- The last thread guide on the head of a sewing machine, before the thread reaches the moving needle frame.
- It sits on a flat face that leans back 14.5 degrees toward its foot. Datum: an M4 tapped hole in that face; x to the right, y up along the face. The screw's head is 7.6 mm across.
- The thread runs down along the face, 13 mm to the left of the hole and 5.5 mm in front of the face.
- The guiding point must be adjustable by 6 mm along the face, from y = 0 to 6 mm.
- The face ends at a notch about 4.5 mm below the hole.
- Thread 0.4 mm thick, pulling with up to 5 N; allow 10 N on the guide. It runs at 2,500 stitches a minute.
- Indoor workshop with leather dust. 2,000 pieces a year.

I make this guide from 1 mm DC01 sheet, cut by laser with one bend. The screw and the thread lie 13 mm apart, so the blank is an L: an upright foot for the screw and an arm, 8 mm wide, that reaches left to the thread.

An 8 mm wide finger is bent out from the arm's upper edge. Its 2.5 mm eye then faces along the thread, 5.5 mm off the face. With 10 N at the eye, the finger's root carries 10 x 5 / (8 x 1²/6) = 38 N/mm², so thicker sheet would gain nothing.

The slot in the foot is 4.5 mm wide and allows the 6 mm of height adjustment. The foot is 9 mm wide, so the 7.6 mm screw head bears on metal at both sides.

The thread rubs on the eye at every stitch. The piece is tumbled until its edges are smooth, then chromed.

The model, in OpenSCAD:

```openscad
// Lower thread guide.

$fn = 96;

CLEAR_M4 = 4.5;
LOWER_GUIDE_EYE = [-13, 6, 5.5];
eye_d = 2.5;
thick = 1;
bend = 1.5;  // middle radius
strip_width = 8;
eps = 0.01;

x = LOWER_GUIDE_EYE[0];
y = LOWER_GUIDE_EYE[1];
z = LOWER_GUIDE_EYE[2];

function arc(centre, r, start, end, steps = 24) =
    [for (i = [0:steps])
        let (a = start + (end - start) * i / steps)
        centre + r * [cos(a), sin(a)]];

module outline() {
    // The inner corner gets a radius of 1
    offset(r = -1) offset(delta = 1) {
        // Arm under the eye
        hull() {
            for (v = [-2, 2]) translate([-17, v]) circle(r = 2);
            translate([-1, -4]) square([1, 8]);
        }
        // Foot around the slot
        hull() {
            translate([-4.5, -4]) square(1);
            translate([1.5, -1]) circle(r = 3);
            for (u = [-0.5, 0.5]) translate([u, 7]) circle(r = 4);
        }
    }
}

module slot(a, b, width) {
    hull() {
        translate(a) circle(d = width);
        translate(b) circle(d = width);
    }
}

// The section of the bent strip, in y and z
module bent() {
    centre = [y - bend, thick / 2 + bend];
    polygon(concat(
        [[3, 0]],
        arc(centre, bend + thick / 2, -90, 0),
        [[y + thick / 2, z + 3], [y - thick / 2, z + 3]],
        arc(centre, bend - thick / 2, 0, -90),
        [[3, thick]]
    ));
}

module guide() {
    difference() {
        union() {
            linear_extrude(thick) outline();
            translate([x - strip_width / 2, 0, 0])
                rotate([90, 0, 90])
                    linear_extrude(strip_width) bent();
        }
        translate([x, y - 1, z])
            rotate([-90, 0, 0])
                cylinder(d = eye_d, h = 2);
        translate([0, 0, -eps])
            linear_extrude(thick + 2 * eps)
                slot([0, 0], [0, 6], CLEAR_M4);
    }
}

guide();
```
